Stone dust must stay out of a small mains box that holds a motor relay. Please design the seal between box and cover.

The box is 110 x 153 mm outside. Along its two 110 mm sides the rim is a flat lip, 16 mm wide, turned inward. Along the other two sides the rim is only the bare edge of a 1.5 mm wall. The cover is flat over the opening and folds down outside the two lips, with a small inside radius at each fold. Four M4 screws pass through cover and lips at ±40 mm along the lips and ±67.5 mm across, from the box's centre.

The gap between rim and cover is to be 2 mm. No spacer sets it: the screws run into clinch nuts under the lips, with medium thread locker. The rim has welded corners that are dressed by hand, so expect it to be slightly uneven. The cover comes off for service, and the seal should come away with it. 60 a year.

A hand-dressed rim needs a soft seal, so I use closed-cell foam, 3 mm thick. The 2 mm gap squeezes it by a third, which takes up small steps at the corners with little force from four screws. Only the foam resists the screws, and pulled tight they would crush it and bow the cover. Turn them in evenly until the gap is 2 mm along the two sides where the cover has no fold, and let the thread locker hold them there. Use fresh locker each time the cover has been off. The foam's adhesive side sticks to the cover, so it lifts off with it.

It is one closed frame, cut by laser from sheet, with no joints to leak. The outside is 110 x 145 mm. That is 4 mm short of the box at each lip, which keeps the foam out of the cover's folds.

The opening is 98 x 121 mm. Over the lips the foam is 12 mm wide, enough to surround the 4.5 mm screw holes. Over the bare end walls it is 6 mm wide, and the 1.5 mm edge presses into its outer margin. The corners have a 3 mm radius.

The model, in build123d:

```python
"""Starter gasket."""

from build123d import *

CLEAR = {3: 3.4, 4: 4.5, 5: 5.5, 6: 6.6}
LIP_W = 16
LIP_SCREW = 9
LID_INSET = 4
LID_R = 3
GASKET_T = 3
GASKET_END = 6
STARTER_SIZE = (110, 153, 82)
STARTER_LID_SCREWS = 80
CUT = Mode.SUBTRACT
SIDES = (-1, 1)


def pierce(holes):
    """Holes in a sketch, given as (x, y, diameter)."""
    for x, y, d in holes:
        with Locations((x, y)):
            Circle(d / 2, mode=CUT)


def grid(x, z, across, up):
    return [(x + i * across / 2, z + k * up / 2) for k in SIDES for i in SIDES]


def sized(points, d, origin=(0, 0)):
    """Holes of one size, measured from a piece's origin."""
    return [(x - origin[0], z - origin[1], d) for x, z in points]


def lid_screws(size, along=None):
    return grid(0, 0, along or size[0] - 2 * LIP_SCREW - LID_INSET, size[1] - 2 * LIP_SCREW)


size = STARTER_SIZE
screws = lid_screws(STARTER_SIZE, STARTER_LID_SCREWS)

with BuildPart() as frame:
    with BuildSketch():
        RectangleRounded(size[0], size[1] - 2 * LID_INSET, LID_R)
        RectangleRounded(size[0] - 2 * GASKET_END, size[1] - 2 * LIP_W, LID_R, mode=CUT)
        pierce(sized(screws, CLEAR[4]))
    extrude(amount=GASKET_T)

result = frame.part
```
